- Purpose: at one corner of a processor cooler, it keeps a clamping nut captive and carries a swinging latch wire.
- Datum: stud axis on the plate's seat; x toward the plate's end, y toward its side.
- Nut: sleeve 7.6, flange 8.8 and 3 high. It turns freely, rises 3 mm, and enters from below.
- Wire, 1.5 thick: its pivot lies along x at y −7, z 0.85, with bends of radius 3. At x −7.45 it bends up into the first leg, which crosses over at the top to a second leg at x 6.45. The second comes down to a free end just above the pivot and can spring outward. At x 6.45 the pivot itself bends down, to a foot below the plate.
- The legs swing between 11° and 36° from upright, toward +y. A finger moves them, and they must stay at either end.
- Plate: aluminium, 4 thick, with 2.2 holes at x ±5.8, y −1.3, and slots of 5.4 x 2 at x −1, y 5.05 and −8.55. Below the slots it is recessed by 2. A notch lets the wire's lower end through: from x 3 to the plate's end, y −12.5 to −4.
- The plate runs warm, up to about 80 °C.
- 40,000 a year, fitted without tools.

Snap legs, a nut cage and a wire bearing in one small piece call for a moulding. PA6-GF30 stays stiff on the warm plate and still lets short legs flex once.

The nut's room is open below and ends 6 above the seat in a lip with an 8.0 bore, which catches the 8.8 flange. The wire lies in a groove 1.7 wide, also open below, so the plate closes both once the part is in.

Each wire leg swings in a vee whose two flanks are the stops. Beside the free leg stands a pointed ridge, 0.9 high with 45° flanks. The leg climbs it and is driven to one end or the other. One mould slide forms it.

Two 2 mm pegs take the finger's push sideways. The barbed legs, 3.2 wide and 1 thick, then only hold down. Slits beside them lengthen what flexes. Their strain going in is still to be tested.

The model, in FreeCAD:

```python
"""Left retainer."""

from math import cos, radians, sin, sqrt, tan

import FreeCAD as App
import Part
from FreeCAD import Vector

DRAFT = 0.6
SEAT_T = 4
RELIEF_DEPTH = 2
NUT_D = 7.6
NUT_FLANGE_D = 8.8
NUT_FLANGE_H = 3
NUT_FLOAT = 3
WIRE_D = 1.5
WIRE_R = 3
BOW_H = 23.2
PIVOT_Y, PIVOT_Z, PIVOT_PLAY = -7, 0.85, 0.1  # the wire's straight middle runs under the retainer
LOCKED = 36
SWING = 25
CHEEK_OUT, CHEEK_IN, RETAINER_BACK, RETAINER_FRONT = 5.7, -6.7, -9.5, 6
RETAINER_H, FLOOR_T, NUT_PLAY, RETAINER_CUT = 8, 2, 0.2, 2.5
WALL_ENDS, STOP_T, STOP_FOOT, LUG_W, LUG_H = (0.3, 3), 1.6, 2.3, 7.6, 4.8
DETENT_AT, DETENT_H, CHEEK_RELIEF = 5.5, 0.9, 3  # a pointed ridge with flanks of 45 degrees fills the room between the leg's two places
POCKET_W, THIN_WALL = 6, 1.1
PEG_X, PEG_Y, PEG_D, PEG_L = 5.8, -1.3, 2, 3  # two pegs take the push on the bow, so that the barbs only hold down
SNAP_X, SNAP_W, SNAP_T, SNAP_NOSE, SNAP_PLAY, SLIT_W = -1, 3.2, 1, 1.6, 0.05, 1
SNAPS = [(RETAINER_FRONT, 1, 0.55, 3.3), (RETAINER_BACK, -1, 0.8, 6)]  # each leg's place, way, barb and height of its slits
ROOM_R, ROOM_H = NUT_FLANGE_D / 2 + NUT_PLAY, NUT_FLANGE_H + NUT_FLOAT
SNAP_GRIP = SEAT_T - RELIEF_DEPTH + 2 * SNAP_PLAY
BEND_ROOM = PIVOT_Z + WIRE_R + 0.4
WIRE_OUT, WIRE_IN = CHEEK_OUT + WIRE_D / 2, CHEEK_IN - WIRE_D / 2


def flat(points):
    """A plane face with these corners."""
    return Part.Face(Part.makePolygon([*points, points[0]]))


def turned(*profile):
    """A solid of revolution about z, through points (r, z)."""
    return flat([Vector(r, 0, z) for r, z in profile]).revolve(Vector(0, 0, 0), Vector(0, 0, 1), 360)


def lean(depth):
    """What a drafted wall gives way over that depth."""
    return depth * tan(radians(DRAFT))


def drafted_block(x, y, width, depth, height):
    """A block on z = 0, centred on (x, y), whose walls lean inward."""
    w, d = width / 2, depth / 2
    w2, d2 = w - lean(height), d - lean(height)
    block = Part.makeWedge(-w, 0, -d, -d2, -w2, w, height, d, d2, w2)
    return block.rotated(Vector(0, 0, 0), Vector(1, 0, 0), 90).translated(Vector(x, y, 0))


def wire_place(angle, radius, aside=0):
    """(y, z) at that radius along a leg of the bow which leans outward by that angle."""
    a = radians(angle)
    return PIVOT_Y + radius * sin(a) + aside * cos(a), PIVOT_Z + radius * cos(a) - aside * sin(a)


def retainer_outside():
    """Wall round the nut, floor and lug, still solid. Each leg of the bow swings in a vee between two stops; the free one climbs over a ridge, while its tip stays in the vee's root."""
    inner, outer, open_angle, middle = CHEEK_IN - STOP_T, CHEEK_OUT + STOP_FOOT, LOCKED - SWING, LOCKED - SWING / 2
    walls = [
        drafted_block((inner + right) / 2, (RETAINER_BACK + end) / 2, right - inner, end - RETAINER_BACK, RETAINER_H)
        for right, end in zip((outer, 0), WALL_ENDS)
    ]
    outside = walls[0].fuse(walls[1]).removeSplitter()
    # Chamfer along the top of the back
    back = RETAINER_BACK + lean(RETAINER_H)
    chamfer = flat([
        Vector(-20, back + 1.5, RETAINER_H),
        Vector(-20, back - 1.5 * sin(radians(DRAFT)), RETAINER_H - 1.5 * cos(radians(DRAFT))),
        Vector(-20, RETAINER_BACK - 1, RETAINER_H + 1),
    ]).extrude(Vector(40, 0, 0))
    outside = outside.cut(chamfer)
    # The outer stops thin from STOP_FOOT at the floor to STOP_T at the top
    above = 2 * RETAINER_H - FLOOR_T
    slant = flat([
        Vector(outer, -20, FLOOR_T),
        Vector(outer, -20, above),
        Vector(outer - 2 * (STOP_FOOT - STOP_T), -20, above),
    ]).extrude(Vector(0, 40, 0))
    outside = outside.cut(slant)
    for cheek, way, slope in ((CHEEK_OUT, 1, 0), (CHEEK_IN, -1, -tan(radians(CHEEK_RELIEF)))):
        origin = Vector(cheek + slope * BEND_ROOM, 0, 0)
        normal = Vector(1, 0, slope).normalize()
        rise = Vector(-slope, 0, 1).normalize()
        corners = [
            wire_place(open_angle, -1, -WIRE_D / 2),
            wire_place(LOCKED, -1, WIRE_D / 2),
            wire_place(LOCKED, BOW_H, WIRE_D / 2),
            wire_place(open_angle, BOW_H, -WIRE_D / 2),
        ]
        vee = flat([origin + Vector(0, y, 0) + rise * z for y, z in corners]).extrude(normal * (2 * way * STOP_T))
        outside = outside.cut(vee)
    ridge = flat([
        Vector(CHEEK_OUT, *wire_place(middle, DETENT_AT, -DETENT_H)),
        Vector(CHEEK_OUT + DETENT_H, *wire_place(middle, DETENT_AT)),
        Vector(CHEEK_OUT, *wire_place(middle, DETENT_AT, DETENT_H)),
    ]).extrude(Vector(0, sin(radians(middle)), cos(radians(middle))) * DETENT_AT)
    ridge = ridge.common(Part.makeBox(40, 40, RETAINER_H, Vector(-20, -20, 0)))
    floor = drafted_block((CHEEK_IN + CHEEK_OUT) / 2, RETAINER_FRONT / 2, CHEEK_OUT - CHEEK_IN, RETAINER_FRONT, FLOOR_T)
    # A block turned by 45 degrees takes off the floor's outer front corner
    reach = (CHEEK_OUT + RETAINER_FRONT - RETAINER_CUT) / sqrt(2)
    corner = drafted_block(reach - 20, 0, 40, 40, FLOOR_T).rotated(Vector(0, 0, 0), Vector(0, 0, 1), 45)
    floor = floor.common(corner)
    lug = drafted_block(SNAP_X, RETAINER_FRONT - THIN_WALL / 2, LUG_W, THIN_WALL, LUG_H)
    return outside.fuse(ridge).fuse(floor).fuse(lug).removeSplitter()


def nut_room():
    """The nut comes in from below, and floats up until its flange meets the lip."""
    room = turned((0, 0), (ROOM_R + 2 * lean(ROOM_H), 0), (ROOM_R, ROOM_H), (NUT_D / 2 + NUT_PLAY, ROOM_H), (NUT_D / 2 + NUT_PLAY, RETAINER_H), (0, RETAINER_H))
    return room.rotated(Vector(0, 0, 0), Vector(0, 0, 1), 75)  # the seam falls into a slit


groove = WIRE_D + 2 * PIVOT_PLAY
pocket = drafted_block(SNAP_X, (RETAINER_BACK - ROOM_R) / 2, POCKET_W, -ROOM_R - RETAINER_BACK - 2 * THIN_WALL, ROOM_H)
retainer = retainer_outside().cut(nut_room()).cut(pocket)

# The wire's bearing, which the base closes, and room for its two bends
start = WIRE_IN - 1
left = Vector(start, PIVOT_Y - groove / 2, PIVOT_Z)
right = Vector(start, PIVOT_Y + groove / 2, PIVOT_Z)
arch = Part.Arc(left, Vector(start, PIVOT_Y, PIVOT_Z + groove / 2), right).toShape()
down = Vector(0, 0, -2 * PIVOT_Z)
sides = Part.makePolygon([right, right + down, left + down, left])
bearing = Part.Face(Part.Wire([arch, *sides.Edges])).extrude(Vector(-2 * start, 0, 0))
retainer = retainer.cut(bearing)
for x, height in ((WIRE_IN, BEND_ROOM), (WIRE_OUT, PIVOT_Z + 0.3)):
    bend = drafted_block(x, PIVOT_Y + 0.5, 2 * WIRE_R - 0.6, 2 * groove, height)
    retainer = retainer.cut(bend)

# Two barbed legs, freed by slits
for y, way, barb, slit in SNAPS:
    for side in (-1, 1):
        x = SNAP_X + side * (SNAP_W + SLIT_W) / 2
        retainer = retainer.cut(drafted_block(x, y - way * SNAP_T, SLIT_W, 3 * SNAP_T, slit))
    tip = -SNAP_GRIP - SNAP_NOSE
    leg = [(0, 0), (-SNAP_T, 0), (lean(-tip) - SNAP_T, tip), (-0.3, tip), (barb, -SNAP_GRIP - 0.4), (barb, -SNAP_GRIP), (0, -SNAP_GRIP)]
    snap = flat([Vector(SNAP_X - SNAP_W / 2, y + way * a, z) for a, z in leg]).extrude(Vector(SNAP_W, 0, 0))
    retainer = retainer.fuse(snap)

peg = turned((0, 0), (0, -PEG_L), (PEG_D / 4, -PEG_L), (PEG_D / 2 - lean(PEG_L), 0.8 - PEG_L), (PEG_D / 2, 0))
for x in (-PEG_X, PEG_X):
    retainer = retainer.fuse(peg.translated(Vector(x, PEG_Y, 0)))

result = retainer.removeSplitter()
Part.show(result)
```
